- The port aft quarter of an open tub that shields a boat's electronics box from spray. It needn't be watertight.
- Datum: centreline, outside of the aft wall, underside of the tub's floor.
- It meets the forward quarter at x = 299 and the starboard quarter at y = 0. Outer side wall at y = 166, rim at z = 136.
- The 5 mm floor panel lies inside the walls, with screws from below at (259, 157), (69, 157) and (9, 120).
- A spray cover with 2 mm walls sits on the rim from x = 60 forward. Its latch, two screws 18 mm apart, is at x = 134, z = 94 on the side and pulls up to 100 N.
- On the side wall: a 16 mm switch at x = 57, z = 104.
- On the aft wall: an M3 bolt at y = 18, z = 111, and two for a mast at y = 43 and 57, z = 116. The mast's back face is at x = 11; it pulls 50 N.
- Nothing beyond y = 195: the tub slides fore and aft past posts whose inner faces are at y = 195.5. One a year.

This is a large, thin shell with many local fixings, needed once a year, so it is printed in PETG and painted. The wall is 2.4 mm and thickens to 4.4 mm at the rim, where the cover sits. A 2 mm lip stands inside the cover and locates it.

Flanges 3 mm thick at both joints give the glue more area than the bare wall edges. Two 2 mm ribs stiffen the long side.

Fixings get material only where they need it. Three 15 mm pads, 10 mm high, hold threaded inserts for the floor. Two 8 mm bosses take the latch screws, about 50 N each. A solid pad fills the gap between aft wall and mast, so its two bolts clamp solid plastic and don't draw the wall in.

A hollow rounded skirt runs along the outside and reaches y = 190.

The model, in build123d:

```python
"""Port aft quarter, in the boat's coordinates: the brief's datum lies at (-282, 0, 334)."""

from build123d import *

BAR = 15
BEAM_Z = 311.5
RAIL_TOP = BEAM_Z + 1.5 * BAR
TUB_X, TUB_HALF, TUB_HEIGHT, TUB_WALL, TUB_CORNER = (-282, 316), 166, 136, 2.4, 12
TUB_MID, TUB_LENGTH = sum(TUB_X) / 2, TUB_X[1] - TUB_X[0]
RIM = RAIL_TOP + TUB_HEIGHT
SKIRT_WIDTH, SKIRT_HEIGHT = 24, 30
FLOOR_THICK = 5
FLOOR = RAIL_TOP + FLOOR_THICK
WALL_SCREWS = [(TUB_MID + sx * x, sy * y) for sx in (-1, 1) for sy in (-1, 1) for x, y in ((40, 157), (230, 157), (290, 120))]
WALL_SCREWS += [(TUB_MID + 290, s * 66) for s in (-1, 1)]  # two more, in the forward quarters only
LATCH_X, LATCH_Y, LATCH_Z, LATCH_PITCH = 165, 84, 430, 18
BUNDLE_HOLE = (130, 418, 36)  # y, z, diameter
SIDE_HOLES, SIDE_HOLE_D = ((267, 436), (-258, 433)), 14
MAIN_SWITCH_AT = (-225, 438)
MAIN_SWITCH_D = 16
PAYLOAD_SOCKET = (-50, 426)  # y, z on the aft wall, in the starboard quarter only
COLUMN_WIDTH = 54
DISC_SET = 0.8
PIVOT_PLATE_THICK = 5
CHEEK_IN = COLUMN_WIDTH / 2 + DISC_SET + PIVOT_PLATE_THICK
CHEEK_OUT = CHEEK_IN + 6
CLEVIS_SHELF = 427
MAST_AT = (-248, 50)
CUP_D = 49
MAST_BACK = MAST_AT[0] - CUP_D / 2 + 1.5
BRACE_SCREWS = [(MAST_AT[1] + y, 450) for y in (-7, 7)]  # y, z: the holder is bolted to the aft wall
STALK_WALL_SCREW = (18, 445)
COVER_X = (-222, TUB_X[1])  # it ends ahead of the mast
COVER_MID, COVER_LENGTH = sum(COVER_X) / 2, COVER_X[1] - COVER_X[0]
COVER_WALL = 2
M3_CLEAR = 3.4
PILOT = 2.3
X, Y, Z = Vector(1, 0, 0), Vector(0, 1, 0), Vector(0, 0, 1)
CUT, KEEP = Mode.SUBTRACT, Mode.INTERSECT
CORNERS = [(-1, -1), (-1, 1), (1, -1), (1, 1)]


def block(x0, x1, y0, y1, z0, z1, mode=Mode.ADD):
    with Locations(((x0 + x1) / 2, (y0 + y1) / 2, (z0 + z1) / 2)):
        Box(abs(x1 - x0), abs(y1 - y0), abs(z1 - z0), mode=mode)


def boss(at, way, d, length, mode=Mode.ADD):
    with Locations(Plane(at, z_dir=way).location):
        Cylinder(d / 2, length, align=(Align.CENTER, Align.CENTER, Align.MIN), mode=mode)


def hole(at, way, d, depth):
    boss(at, way, d, depth, CUT)


def insert_hole(at, way, d):
    """For a brass heat-set insert, with room for the screw's tip under it."""
    hole(at, way, d + 1, 2 * d + 1.5)


def pad(length, width, corner, z0, z1, at=(0, 0), mode=Mode.ADD):
    with BuildSketch(Plane.XY.offset(z0)) as outline:
        with Locations(at):
            RectangleRounded(length, width, corner)
    extrude(outline.sketch, amount=z1 - z0, dir=Z, mode=mode)


def outline(points, plane=Plane.XY):
    """A face through corners (u, v) or (u, v, radius)."""
    with BuildSketch(plane) as face:
        with BuildLine():
            Polyline(*[p[:2] for p in points], close=True)
        make_face()
        for p in points:
            if len(p) > 2:
                fillet(face.vertices().sort_by_distance((p[0], p[1], 0))[0], p[2])
    return face.sketch


def across(profile, y0, y1, mode=Mode.ADD):
    """Corners (x, z) extruded from y0 to y1."""
    extrude(outline(profile, Plane.XZ.offset(-y0)), amount=y1 - y0, dir=Y, mode=mode)


def latch_seats():
    """Each latch's place on the outside of the wall, and the way that it faces."""
    return ([(Vector(TUB_MID + e * LATCH_X, s * TUB_HALF, LATCH_Z), s * Y) for e, s in CORNERS]
            + [(Vector(TUB_X[1], s * LATCH_Y, LATCH_Z), X) for s in (-1, 1)])


end = -1
side = 1

x_end, wall, rib = TUB_X[end > 0], TUB_WALL, 11
length, width, middle = TUB_LENGTH, 2 * TUB_HALF, (TUB_MID, 0)
mine = lambda x, y: (x - TUB_MID) * end > 0 and y * side > 0
with BuildPart() as quarter:
    pad(length, width, TUB_CORNER, RAIL_TOP, RIM, middle)
    with BuildSketch(Plane.YZ.offset(TUB_X[0])):  # the rounded skirt along the side
        with Locations((side * (TUB_HALF - TUB_CORNER), RAIL_TOP)):
            Ellipse(SKIRT_WIDTH + TUB_CORNER, SKIRT_HEIGHT + 2)
    extrude(amount=length)
    hollow = [(side * (TUB_HALF + u), RAIL_TOP + v) for u, v in ((0, 0), (SKIRT_WIDTH - 2, 0), (SKIRT_WIDTH - 4, 9), (0, SKIRT_HEIGHT - 2))]
    extrude(outline(hollow, Plane.YZ.offset(TUB_X[0] + TUB_CORNER)), amount=length - 2 * TUB_CORNER - 6, dir=X, mode=CUT)
    pad(COVER_LENGTH - 2 * COVER_WALL - 0.6, width - 2 * COVER_WALL - 0.6, TUB_CORNER - 2.3, RIM - 1, RIM + 2, (COVER_MID, 0))  # lip inside the cover
    block(COVER_X[0], COVER_X[0] + TUB_CORNER + 2, -TUB_HALF, TUB_HALF, RIM, RIM + 2, CUT)
    for z, inset in ((RAIL_TOP, wall), (RIM - 8, wall), (RIM - 4, wall + 2), (RIM + 2, wall + 2)):
        with BuildSketch(Plane.XY.offset(z)):
            with Locations(middle):
                RectangleRounded(length - 2 * inset, width - 2 * inset, TUB_CORNER - inset)
    loft(ruled=True, mode=CUT)
    block(TUB_MID, TUB_MID + end * 3, side * (TUB_HALF - 1), side * (TUB_HALF - rib - 2), FLOOR, RIM - 4)  # glue flanges
    block(x_end - end, x_end - end * (rib + 2), 0, side * 3, FLOOR, RIM - 4 if end < 0 else CLEVIS_SHELF - 6)
    for x in (TUB_MID + end * u for u in (100, 205)):  # ribs
        block(x - 1, x + 1, side * (TUB_HALF - 1), side * (TUB_HALF - rib), FLOOR, RIM - 4)
    for x, y in WALL_SCREWS:
        if mine(x, y):
            pad(15, 15, 3, FLOOR, FLOOR + 10, (x, y))
            insert_hole((x, y, FLOOR), Z, 3)
    for at, way in latch_seats():
        if mine(at.X, at.Y):
            for s in (-1, 1):
                spot = at + way.cross(Z) * (s * LATCH_PITCH / 2) - Z * 2
                boss(spot - way, -way, 8, 10)
                hole(spot, -way, PILOT, 11)
    if end > 0:
        block(x_end - 20, x_end + 1, 0, side * (CHEEK_OUT + 0.3), CLEVIS_SHELF - 4.3, RIM + 3, CUT)
        hole((x_end, side * BUNDLE_HOLE[0], BUNDLE_HOLE[1]), -X, BUNDLE_HOLE[2], 4)
    else:
        hole((x_end, side * STALK_WALL_SCREW[0], STALK_WALL_SCREW[1]), X, M3_CLEAR, 4)
    if end < 0 < side:  # the pad behind the mast's holder
        (y0, z), (y1, _) = BRACE_SCREWS
        across([(x_end + 1, z - 18), (MAST_BACK, z - 7), (MAST_BACK, z + 7), (x_end + 1, z + 7)], y0 - 6, y1 + 6)
        for y in (y0, y1):
            hole((x_end, y, z), X, M3_CLEAR, 12)
        hole((MAIN_SWITCH_AT[0], TUB_HALF, MAIN_SWITCH_AT[1]), -Y, MAIN_SWITCH_D + 0.4, 4)
    if end < 0 and side < 0:
        hole((x_end, *PAYLOAD_SOCKET), X, 12.4, 4)
    for x, z in SIDE_HOLES:
        if side < 0 and mine(x, side):
            hole((x, -TUB_HALF, z), Y, SIDE_HOLE_D, 4)
    block(TUB_MID, x_end + end, 0, side * 200, RAIL_TOP, RIM + 3, KEEP)

result = quarter.part
```
